A starter battery stands on a steel shelf in a machine that works on 50° banks. It needs a seat that keeps it in place lengthwise; a strap over its top holds it down and sideways.

- Battery: 126 mm across, 166 mm lengthwise, 175 mm high, 9.5 kg.
- Datum: the battery's middle, on the shelf.
- The strap's feet are 30 mm wide. Their M6 screws go into the shelf 79 mm to each side, and may hold this part too.
- Neighbouring units leave 88 mm ahead of the middle and 93 mm behind it.
- Shocks of 5 g lengthwise.
- Damp, and some battery acid.
- 150 wanted each year.

The strap already deals with two directions, so the tray only has to stop the battery sliding lengthwise. A channel folded from 2 mm DC01 does this: a base 100 mm wide with an upstand 28 mm high at each end. The inside length is 166.4 mm, which lets the battery drop in without rattling.

A 5 g shock is 9.5 × 5 × 9.81 = 466 N. Acting halfway up one upstand, it bends the 100 mm fold to about 90 MPa, which DC01 bears.

Two ears, 30 mm wide like the strap's feet, reach out to the strap's screws. One pair of M6 screws then clamps strap and tray together, and the shelf needs no more threads. The outside length of 170.4 mm fits between the neighbours.

Laser and brake make it in one piece with two bends. Zinc protects it from damp, though spilt acid will still attack it.

CAD program (FreeCAD, mm):

```python
"""Battery tray."""

import FreeCAD as App
import Part
from FreeCAD import Vector

SKIN = 2
PLATE = 4
BRACKET = 6
CLEAR = {3: 3.4, 4: 4.5, 5: 5.5, 6: 6.6, 8: 9, 10: 11, 12: 13.5, 16: 17.5}  # clearance holes
BATTERY = (126, 166, 175)
STRAP_FEET, STRAP_W, PAD_SQUEEZE = 158, 30, 0.8
STRAP_LINE = (BATTERY[0] / 2 + 0.2, BATTERY[2] + PLATE - PAD_SQUEEZE, STRAP_FEET / 2 + 10)  # inside: half its width, its height, and where a foot ends


def bend_radius(t):
    return t if t < BRACKET else 1.25 * t


def block(x, y, z, r):
    """A box over three spans, its upright edges rounded."""
    box = Part.makeBox(x[1] - x[0], y[1] - y[0], z[1] - z[0], Vector(x[0], y[0], z[0]))
    upright = [e for e in box.Edges if abs(e.Vertexes[0].Z - e.Vertexes[1].Z) > 1e-6]
    return box.makeFillet(r, upright)


def both(half):
    return (-half, half)


def folded_sheet(y, height, length, t):
    """A sheet along x with both sides folded up."""
    section = [(-y, height), (-y, 0), (y, 0), (y, height),
               (y - t, height), (y - t, t), (t - y, t), (t - y, height)]
    points = [Vector(-length / 2, v, w) for v, w in section]
    sheet = Part.Face(Part.makePolygon(points + points[:1])).extrude(Vector(length, 0, 0))
    r = bend_radius(t)
    for z, radius in ((0, r + t), (t, r)):
        bends = [e for e in sheet.Edges
                 if abs(e.Vertexes[0].X - e.Vertexes[1].X) > length - 1e-6
                 and abs(e.CenterOfMass.z - z) < 1e-6]
        sheet = sheet.makeFillet(radius, bends)
    return sheet


def make_battery_tray():
    y = BATTERY[1] / 2 + 0.2 + SKIN
    tray = folded_sheet(y, 28, 100, SKIN)
    tray = tray.fuse(block(both(STRAP_LINE[2]), both(STRAP_W / 2), (0, SKIN), 4)).removeSplitter()
    for x in both(STRAP_FEET / 2):
        tray = tray.cut(Part.makeCylinder(CLEAR[6] / 2, SKIN + 2, Vector(x, 0, -1)))
    return tray


result = make_battery_tray()
Part.show(result)
```
